Conductor for one pole of a transformer terminal, from the clamped wire to the winding's lead. Datum: top front edge of the terminal rail; distances forward, heights up.

- Clamp cage round it, centred 8.2 mm forward: 5.7 mm long, 4.0 mm wide inside, roof at 1.1, floor at -4.1 when open. The wire needs at least 3.5 mm of that height.
- An M3 screw presses on it from above and the wire from below, with 830 N.
- Housing, open below: a slot 3.75 mm wide, and under height -3 side grooves 6.0 x 1.6 mm at the narrowest, centred 3 mm forward. Plastic is upset at -9.4 to hold it.
- A probe comes down 3 mm forward.
- Lead: two 0.75 mm enamelled wires, soldered 13.2 mm forward at -14.5, clear of plastic, in a cover 5.4 mm wide.
- Next pole: 7.5 mm away; 5 mm of air between the bars below the housing, except from 9 mm forward, where the covers' side walls part them.
- 1.65 A. 70,000 a year.

Brass C260 conducts, bends and solders well, and a progressive die makes the whole bar from 1.5 mm strip, tinned afterwards.

It is bent to a C. The upper arm, 3.5 mm wide with its top at height 1, lies in the cage and leaves 3.6 mm for the wire. Screw and wire press on opposite faces of it, so the clamp force squeezes the arm instead of bending it. The upright leg stands under the probe.

Wings 5.9 mm across fill the side grooves from -9.4 to -3. Their shoulders stop the bar upward, and the upset plastic stops it downward.

Below the wings the strip narrows to a 1.8 mm tag, which leaves 5.7 mm of air to the next. Its 2.7 mm² carries 1.65 A at 0.6 A/mm². The tag runs forward to an eye 4.4 mm across, which clears the cover by 0.5 mm each side. The 2 mm hole takes both wires, 1.6 mm together.

The model, in CadQuery:

```python
"""Current bar. A C of strip: the upper arm lies in the cage, the lower one is a free-standing tag, into whose eye the lead is hooked and soldered."""

import cadquery as cq

APRON_D = 16.8
SCREW_D = 8.2
PROBE_D = 3
SHOULDER_Z = -3
BAR_T, BAR_W, BAR_R, BAR_TOP = 1.5, 3.5, 1.8, 1
WING_W = 5.9
WING_FOOT = -9.4
TAG_W = 1.8  # leaves 5.7 of air between poles; the creepage from wing to wing is over 7
TAG_Z, EYE_D, EYE_W, EYE_HOLE = -14.5, 13.2, 4.4, 2  # the eye takes a doubled 0.75 wire
TAG_D = EYE_D + EYE_W / 2
CAGE_L = 5.7


def both_sides(half):
    """An outline that is symmetric about its upright axis."""
    return [*half, *[(-u, v) for u, v in reversed(half) if u]]


BAR_EDGE = [(TAG_W / 2, WING_FOOT), (WING_W / 2, WING_FOOT), (WING_W / 2, SHOULDER_Z), (BAR_W / 2, SHOULDER_Z)]
EYE_EDGE = [(TAG_W / 2, -EYE_W / 2), (EYE_W / 2, -TAG_W / 2), (EYE_W / 2, TAG_W / 2), (TAG_W / 2, EYE_W / 2)]

OUTER_R = BAR_R + BAR_T
OUTER_D, INNER_D = PROBE_D - BAR_T / 2, PROBE_D + BAR_T / 2
ARM_END = SCREW_D + CAGE_L / 2

# the bent strip
strip = (
    cq.Workplane("YZ")
    .moveTo(-TAG_D, TAG_Z - BAR_T / 2)
    .lineTo(-OUTER_D - OUTER_R, TAG_Z - BAR_T / 2)
    .tangentArcPoint((OUTER_R, OUTER_R))
    .lineTo(-OUTER_D, BAR_TOP - OUTER_R)
    .tangentArcPoint((-OUTER_R, OUTER_R))
    .lineTo(-ARM_END, BAR_TOP)
    .lineTo(-ARM_END, BAR_TOP - BAR_T)
    .lineTo(-INNER_D - BAR_R, BAR_TOP - BAR_T)
    .tangentArcPoint((BAR_R, -BAR_R))
    .lineTo(-INNER_D, TAG_Z + BAR_T / 2 + BAR_R)
    .tangentArcPoint((-BAR_R, -BAR_R))
    .lineTo(-TAG_D, TAG_Z + BAR_T / 2)
    .close()
    .extrude(WING_W / 2, both=True)
)

# its outline from the front
front = (
    cq.Workplane("XZ")
    .polyline(both_sides([(TAG_W / 2, TAG_Z - BAR_T), *BAR_EDGE, (BAR_W / 2, BAR_TOP)]))
    .close()
    .extrude(APRON_D)
)

eye_plane = cq.Workplane("XY", origin=(0, -EYE_D, TAG_Z))
eye = eye_plane.polyline(both_sides(EYE_EDGE)).close().extrude(BAR_T / 2, both=True)
eye_hole = eye_plane.circle(EYE_HOLE / 2).extrude(BAR_T, both=True)

result = strip.intersect(front).union(eye).cut(eye_hole)
```
